At the upper end of a stainless search tube, 19 mm outside with a 16.3 mm bore 14 deep, this piece joins a bought coaxial jack to the tube, which is also the signal's return path. The jack has a flange 18 mm across and 1.5 thick over a knurled shank 12.7 mm in diameter and 10 long. Under that flange a plastic stop collar must be trapped: its floor is 2.5 mm thick with a 16.3 mm hole, it needs about 0.1 mm of play, and it must not bear on the tube's thin rim. When the collar lands, up to 200 N can pull on the jack. The place is splashed, not submerged. Ten a year are needed.

Three parts meet on one axis, so this is a small turned ring in 304, the tube's own metal.

A spigot 16.2 mm across and 12 long enters the tube with 0.05 mm all round for solder. That joint carries both load and current. A 19 mm flange, 1.5 mm thick, covers the tube's rim and gives the collar a seat 1.35 mm wide.

Above it a neck of 16.2 mm diameter stands 2.6 mm high. The jack's flange lands on the neck and not on the collar, so the 2.5 mm floor keeps 0.1 mm of play however hard the jack is pressed in.

The through bore is reamed to 12.63 mm, 0.07 under the knurled shank, with a 0.5 mm lead-in. Whether this press fit holds the 200 N pull has to be tested.

The model, in build123d:

```python
"""Top socket."""

from build123d import *

EDGE = 0.5  # chamfer of turned edges
TUBE_D = 19
TUBE_SEAT_D = 16.3
SOCKET_SPIGOT_D, SOCKET_SPIGOT_L = TUBE_SEAT_D - 0.1, 12  # solder gap 0.05
TOP_FLANGE_T, NECK_D, NECK_L = 1.5, 16.2, 2.6  # seat of the collar, which this flange and the jack's trap
TOP_SHOULDER = TOP_FLANGE_T + NECK_L
SHANK_SEAT_D = 12.63


def half_section(*points):
    """Half of a round piece's section, from (radius, height) corners."""
    with BuildSketch(Plane.XZ) as section:
        with BuildLine():
            Polyline(*points, close=True)
        make_face()
    return section.sketch


spigot, seat = SOCKET_SPIGOT_D / 2, SHANK_SEAT_D / 2
section = half_section((seat, -SOCKET_SPIGOT_L), (spigot - EDGE, -SOCKET_SPIGOT_L), (spigot, EDGE - SOCKET_SPIGOT_L), (spigot, 0), (TUBE_D / 2, 0),
                       (TUBE_D / 2, TOP_FLANGE_T), (NECK_D / 2, TOP_FLANGE_T), (NECK_D / 2, TOP_SHOULDER - EDGE), (NECK_D / 2 - EDGE, TOP_SHOULDER),
                       (seat + EDGE, TOP_SHOULDER), (seat, TOP_SHOULDER - EDGE))
with BuildPart() as socket:
    revolve(section, Axis.Z)

result = socket.part
```
